Ten of these are needed a year. Each turns a drone's wing tube when a servo's link pushes it. Datum: the tube's axis, and the crank's inboard face.

- Tube: 5.96 mm outside, 4 mm bore, with a 2.05 mm cross hole 3 mm outboard of the datum face and square to the arm.
- Link: a ball on a 6.5 mm flange, seated on the inboard face 14 mm from the axis. Its M2.5 screw reaches 6.5 mm past that face.
- Torque: 0.5 N m in service, 1.5 N m in short peaks, both ways, with no play.
- Fixed stops meet the arm's flanks 4.5 mm from its centre line, 6 to 9 mm along the arm from the axis.
- Under the hub lies a fixed saddle of 7.8 mm radius.
- The frame's opening ends 7 mm outboard of the datum face.
- It must come off the tube again.

Play here becomes play in the wing, so the crank has to grip the tube as well as be keyed to it. The hub, 7.2 mm in radius, is slit through both sides of its bore and stays joined only at the arm. One M2 bolt passes through the tube's cross hole and draws the halves shut.

At 0.5 N m the bolt alone would press on the hub with 0.5 / 0.0078 = 64 N each side, over 1.8 × 2 mm, or 18 MPa. At 1.5 N m that becomes 53 MPa, more than PA12 holds. The clamp's friction must then take a share, which needs a test.

The part is printed, which gives both nut traps without extra work. The link's nut sits in a hexagon pocket from the outboard face, and the bolt's nut in a slot. The 6 mm bore is reamed in a jig. The arm is 9 mm wide to meet the stops, and 6 mm thick. The link screw's tip stands 0.5 mm out of it, which leaves 0.5 mm to the frame.

CAD program (CadQuery, mm):

```python
"""Crank. One bolt passes through the spar and draws the slit hub shut on it; both nuts lie in traps"""

import math

import cadquery as cq

M25_HOLE = 2.7
M2_TRAP, M25_TRAP = 4.1, 5.1  # across the flats of a nut's pocket
EDGE = 0.3
SPAR_D = 6
CROSS_HOLE = 2.05  # for the M2 bolts through the spar
ARM_R = 14
ARM_W = 6
CRANK_HUB = 7.2
ARM_TIP = 4.5
CRANK_SLIT = 0.8
CRANK_SEAT = 4.8
BALL_NUT_DOWN = 3


arm = cq.Workplane("XY").center(ARM_R / 2, 0).slot2D(ARM_R + 2 * ARM_TIP, 2 * ARM_TIP).extrude(ARM_W)
slit = cq.Workplane("XY").slot2D(2 * CRANK_HUB + 2, CRANK_SLIT).extrude(ARM_W)
trap = (
    cq.Workplane("XY")
    .center(0, -CRANK_SEAT - CRANK_HUB / 2)
    .rect(M2_TRAP, CRANK_HUB)
    .extrude(ARM_W)
)
ball_trap = (
    cq.Workplane("XY", origin=(ARM_R, 0, BALL_NUT_DOWN))
    .polygon(6, M25_TRAP / math.cos(math.pi / 6))
    .extrude(ARM_W)
)

crank = (
    cq.Workplane("XY")
    .circle(CRANK_HUB)
    .extrude(ARM_W)
    .union(arm)
    .copyWorkplane(cq.Workplane("XY", origin=(0, 0, ARM_W)))
    .hole(SPAR_D)
    .edges("%CIRCLE")
    .edges(cq.selectors.RadiusNthSelector(0))
    .chamfer(EDGE)
    .cut(slit)
    .cut(trap)
    .copyWorkplane(cq.Workplane("ZX", origin=(0, CRANK_HUB, ARM_W / 2)))
    .cboreHole(CROSS_HOLE, 2 * 2.1, CRANK_HUB - CRANK_SEAT)
    .copyWorkplane(cq.Workplane("XY", origin=(ARM_R, 0, ARM_W)))
    .hole(M25_HOLE)
    .cut(ball_trap)
)

result = crank
```
